An idler gear in a crawler's camera head needs a fixed axle, fitted from one side. The wall that holds it is 9 mm of aluminium with water on its far side; it has a reamed 5 mm hole, 6.5 deep. From the wall's face outward, the gear's 6 mm bore runs from 0.1 to 4.8, and its teeth from 1 to 6. A recess in the gear's outer face, 10 across, reaches down to 4.8.

The axle must keep the gear on without standing out past 6. The gear loads it with up to 158 N, centred on the teeth, and turns at under 4 rpm. The yearly need is 400, two for each crawler.

With water behind the wall the hole must stay blind, so a screw from the back is out, and a pressed pin is the simplest axle. It is turned from 303 in one piece with its head.

The press end is 5.03 across and 5.5 long, 1 short of the hole's bottom, so it never bottoms out. The journal steps up to 5.96, and that step lands on the wall and sets the depth. The journal is 4.9 long and the head 1.1 thick and 9 across. That leaves the gear 0.2 of end play in all, and the head ends at 6, level with the teeth.

Bending is worst at the wall: 158 N x 3.5 mm = 553 N mm, about 44 MPa on the 5 mm section. A small chamfer leads the pin into its hole.

The model, in build123d:

```python
"""Tilt pin, standing on z: the wall's face is at z = 47, the press end below it and the head above."""

from build123d import *

FIT = 0.04  # play of a located fit, off the shaft
CHEEK_FLOOR, TILT_GEAR_X = 47, (48, 53)


def shape(corners):
    """A polygon; a third number rounds that corner."""
    points = [c[:2] for c in corners]
    if sum(a[0] * b[1] - a[1] * b[0] for a, b in zip(points, points[1:] + points[:1])) < 0:
        points.reverse()
    with BuildSketch() as s:
        Polygon(*points, align=None)
        for c in corners:
            if len(c) > 2:
                fillet(s.vertices().sort_by_distance((c[0], c[1], 0))[0], c[2])
    return s.sketch


def spin(profile, axis="z", mode=Mode.ADD):
    """Revolves (radius, place along the axis) corners."""
    revolve((Plane.XZ if axis == "z" else Plane.XY) * shape(profile), Axis.Z if axis == "z" else Axis.Y, mode=mode)


TILT_PIN = [(0, CHEEK_FLOOR - 5.5), (2.2, CHEEK_FLOOR - 5.5), (2.515, CHEEK_FLOOR - 5.1), (2.515, CHEEK_FLOOR), (3 - FIT / 2, CHEEK_FLOOR), (3 - FIT / 2, TILT_GEAR_X[1] - 1.1), (4.5, TILT_GEAR_X[1] - 1.1), (4.5, TILT_GEAR_X[1]), (0, TILT_GEAR_X[1])]
profile = TILT_PIN

with BuildPart() as p:
    spin(profile)

result = p.part
```
